This is the white front of a patrol robot's upper body: what visitors face and what a technician pulls off forward, with the head still in place.

The datum is the foot of the front's plane, on the centre line. The front leans back 4 degrees. Metal side plates stand 135.8 to each side at datum height, lean in 2 degrees and begin 27.5 behind the front. Screws through them, at heights 41 to 332, hold the cover by bonded blocks. A display with a 182 x 300 body and a 194 x 314 bezel is centred at 213.5. Six microphones, 33.5 apart, sit at 408, and a depth camera 160 x 24 at 440. The neck's axis is 199 behind the datum; its 140 collar overhangs the sloping shoulder at about 551, where a rear cap meets the cover. A lidar 104 across looks out just below the datum, 32 behind it. Sun, rain, knocks; 100 a year.

One hundred a year of a deep, rounded shell suits vacuum forming. I form ABS into a hollow tool, so the visible side takes the tool's shape and the wall, nominally 3 mm, varies only inside. Bare ABS yellows and turns brittle in the sun, so the outside gets a white paint that stands UV.

The sides open 1.2 degrees toward the neck so the cover leaves the tool. Front edges have a 26 radius and the brow 60. Low down, only a 30 mm return is left at the sides, enough to pass the side plates' edges. From 483 up, the cover runs back over the shoulder to the neck. There its cut-out is centred 6 behind the neck's axis, so the edge tucks under the collar and still draws out forward.

Display and depth camera stand on pads raised 3 mm. Their openings are 184 x 302 and 161.5 x 25.5, and the microphones get 3 mm holes. The last 14 mm at the bottom kick out at 24 degrees, so water drips ahead of the lidar.

The part in FreeCAD (millimetres):

```python
"""Torso cover, in the robot's coordinates: the origin lies on the floor midway between the axles, the front looks toward -y and z points up. The brief's datum is at (0, TORSO_Y, TORSO_Z)."""

import math
import FreeCAD as App
import Part
from FreeCAD import Vector

TORSO_Z, TORSO_Y, TORSO_HALF, TORSO_LEAN, TORSO_TAPER, TORSO_WALL = 672, -534, 139, 4, 2, 3
TORSO_DRAFT = 1.2  # the cover's sides open toward the neck, to leave the tool
TORSO_EDGE, BROW_R, SHOULDER_Z, SHOULDER_SLOPE = 26, 60, 1223, 12
TORSO_BACK, TORSO_BACK_R = -255, 50
HOOD_Z = 1155
COVER_RETURN = 30
COLLAR_LAP = 6
HOOD_SEAM = 0.6
NECK_Y = -335
COLLAR_D = 140
SCREEN_Z = 885.5
BEZEL = (194, 314, 3)
PAD_H, PAD_RIM, PAD_SLOPE, PAD_R = 3, 2, 35, 5  # screen and depth camera stand on raised pads
KICK_H, KICK_ANGLE, KICK_R = 14, 24, 30  # the cover's lower edge sweeps out over the lidar
DISPLAY_BODY = (182, 300, 26)
DEPTH_Z = 1112
DEPTH_CAMERA = (160, 24, 46)
MIC_Z, MIC_PITCH, MICS, MIC_HOLE = 1080, 33.5, 6, 3
HEAD_MID = 1383
SIDES = (-1, 1)

TO_XZ = App.Rotation(Vector(1, 0, 0), 90)  # stands an outline up, seen from the front
TO_YZ = App.Rotation(Vector(1, 1, 1), 120)  # turns an outline's x to y and its y to z


def tan(degrees):
    return math.tan(math.radians(degrees))


def cos(degrees):
    return math.cos(math.radians(degrees))


def profile(*corners):
    """A closed outline. A corner's third number is its radius."""
    points = [Vector(c[0], c[1], 0) for c in corners]
    bends = []
    for i, corner in enumerate(corners):
        point = points[i]
        if len(corner) == 2:
            bends.append((point,))
            continue
        radius = corner[2]
        back = (points[i - 1] - point).normalize()
        ahead = (points[(i + 1) % len(points)] - point).normalize()
        angle = back.getAngle(ahead) / 2
        reach = radius / math.tan(angle)
        middle = point + (back + ahead).normalize() * (radius / math.sin(angle) - radius)
        bends.append((point + back * reach, middle, point + ahead * reach))
    edges = []
    for i, bend in enumerate(bends):
        edges.append(Part.makeLine(bends[i - 1][-1], bend[0]))
        if len(bend) > 1:
            edges.append(Part.Arc(*bend).toShape())
    return Part.Face(Part.Wire(edges))


def rounded_rectangle(width, height, radius):
    x, y = width / 2, height / 2
    return profile((-x, -y, radius), (x, -y, radius), (x, y, radius), (-x, y, radius))


def slot(length, width):
    r = width / 2
    x = length / 2 - r
    return Part.Face(Part.Wire([
        Part.makeLine(Vector(-x, -r, 0), Vector(x, -r, 0)),
        Part.Arc(Vector(x, -r, 0), Vector(x + r, 0, 0), Vector(x, r, 0)).toShape(),
        Part.makeLine(Vector(x, r, 0), Vector(-x, r, 0)),
        Part.Arc(Vector(-x, r, 0), Vector(-x - r, 0, 0), Vector(-x, -r, 0)).toShape(),
    ]))


def face_y(z):
    """Where the torso's front lies at height z."""
    return TORSO_Y + (z - TORSO_Z) * tan(TORSO_LEAN)


def on_face(z, behind=0):
    """A place on the torso's front, or so far behind it: z points out, y up."""
    place = App.Placement(Vector(0, face_y(z), z), App.Rotation(Vector(1, 0, 0), 90 - TORSO_LEAN))
    return place * App.Placement(Vector(0, 0, -behind), App.Rotation())


def on_shoulder(above=0):
    """The sloping top of the torso, at the neck."""
    place = App.Placement(Vector(0, NECK_Y, SHOULDER_Z), App.Rotation(Vector(1, 0, 0), SHOULDER_SLOPE))
    return place * App.Placement(Vector(0, 0, above), App.Rotation())


def trim(shape, point, normal):
    """The shape without what lies beyond a plane."""
    return shape.cut(Part.makeCylinder(1000, 1000, point, normal))


def lies_on(edge, *solids):
    """Whether the middle of an edge lies on the skin of each solid."""
    middle = Part.Vertex(edge.valueAt((edge.FirstParameter + edge.LastParameter) / 2))
    return all(s.Shells[0].distToShape(middle)[0] < 0.01 for s in solids)


def torso_body(inset=0, past=0):
    low, high, half = TORSO_Z - past, HEAD_MID, TORSO_HALF + (NECK_Y - TORSO_Y - TORSO_EDGE) * tan(TORSO_DRAFT)
    kink = on_face(TORSO_Z + KICK_H, inset).multVec(Vector(0, -inset * tan((KICK_ANGLE - TORSO_LEAN) / 2), 0))
    foot = kink.y - (kink.z - low) * tan(KICK_ANGLE)
    back = TORSO_BACK - inset

    outline = profile((foot, low), (kink.y, kink.z, KICK_R + inset), (face_y(high) + inset / cos(TORSO_LEAN), high), (back, high), (back, low))
    outline.Placement = App.Placement(Vector(-1.5 * half, 0, 0), TO_YZ)
    body = outline.extrude(Vector(3 * half, 0, 0))
    for side in SIDES:
        body = trim(body, Vector(side * (half - inset), NECK_Y, TORSO_Z), Vector(side, -tan(TORSO_DRAFT), tan(TORSO_TAPER)))
    shoulder = on_shoulder(-inset)
    body = trim(body, shoulder.Base, shoulder.Rotation.multVec(Vector(0, 0, 1)))

    # the brow is the second highest of the edges that run across
    across = sorted((e for e in body.Edges if abs(e.CenterOfMass.x) < 1), key=lambda e: e.CenterOfMass.z)
    body = body.makeFillet(BROW_R - inset, [across[-2]])
    body = body.makeFillet(TORSO_BACK_R - inset, [e for e in body.Edges if e.Length > 400 and e.CenterOfMass.y > back - 1])
    # one front edge leads round the whole torso
    front = [e for e in body.Edges if e.Length > 400 and e.CenterOfMass.y < face_y(high) and abs(e.CenterOfMass.x) > 100]
    return body.makeFillet(TORSO_EDGE - inset, front[:1])


def cover_body(inset=0, past=0):
    """The torso with the pads of screen and depth camera."""
    depth = PAD_H + 1
    body = torso_body(inset, past)
    for z, (width, height), radius in ((SCREEN_Z, BEZEL[:2], 8), (DEPTH_Z, DEPTH_CAMERA[:2], DEPTH_CAMERA[1] / 2 - 1)):
        sections = []
        for below in (0, depth):
            grow = PAD_RIM + below / tan(PAD_SLOPE) - inset * tan(PAD_SLOPE / 2)
            section = rounded_rectangle(width + 2 * grow, height + 2 * grow, radius + grow)
            section.Placement = on_face(z, inset + below - PAD_H)
            sections.append(section.OuterWire)
        pad = Part.makeLoft(sections, True)
        joined = body.fuse(pad).removeSplitter()
        foot = [e for e in joined.Edges if lies_on(e, body, pad)]
        body = joined.makeFillet(PAD_R + inset, foot)
        centre = Part.Vertex(on_face(z, inset - PAD_H).Base)
        top = min(body.Faces, key=lambda f: f.distToShape(centre)[0])
        body = body.makeFillet(PAD_R - inset, top.Edges)
    return body


def cover_cuts(face):
    """What is routed out of the torso cover's "front", "side" or "top"."""
    if face == "front":
        cuts = []
        for z, outline in (
            (SCREEN_Z, rounded_rectangle(DISPLAY_BODY[0] + 2, DISPLAY_BODY[1] + 2, 5)),
            (DEPTH_Z, slot(DEPTH_CAMERA[0] + 1.5, DEPTH_CAMERA[1] + 1.5)),
        ):
            outline.Placement = App.Placement(Vector(0, TORSO_Y, z), TO_XZ)
            cuts.append(outline.extrude(Vector(0, 50, 0)))
        for i in range(MICS):
            x = (i - (MICS - 1) / 2) * MIC_PITCH
            cuts.append(Part.makeCylinder(MIC_HOLE / 2, 50, Vector(x, TORSO_Y, MIC_Z), Vector(0, 1, 0)))
        return cuts
    if face == "side":
        low, back, reach = TORSO_Z - 15, NECK_Y + 15, TORSO_HALF + 5
        outline = profile((face_y(low) + COVER_RETURN, low), (back, low), (back, HOOD_Z), (face_y(HOOD_Z) + COVER_RETURN, HOOD_Z, 30))
        outline.Placement = App.Placement(Vector(-reach, 0, 0), TO_YZ)
        return [outline.extrude(Vector(2 * reach, 0, 0))]
    return [Part.makeCylinder((COLLAR_D + HOOD_SEAM) / 2, 100, Vector(0, NECK_Y + COLLAR_LAP, HOOD_Z))]


cover = cover_body().cut(cover_body(TORSO_WALL, 20))
cover = trim(cover, Vector(0, NECK_Y - HOOD_SEAM / 2, TORSO_Z), Vector(0, 1, 0))
for face in ("front", "side", "top"):
    for tool in cover_cuts(face):
        cover = cover.cut(tool)

result = cover.removeSplitter()
Part.show(result)
```
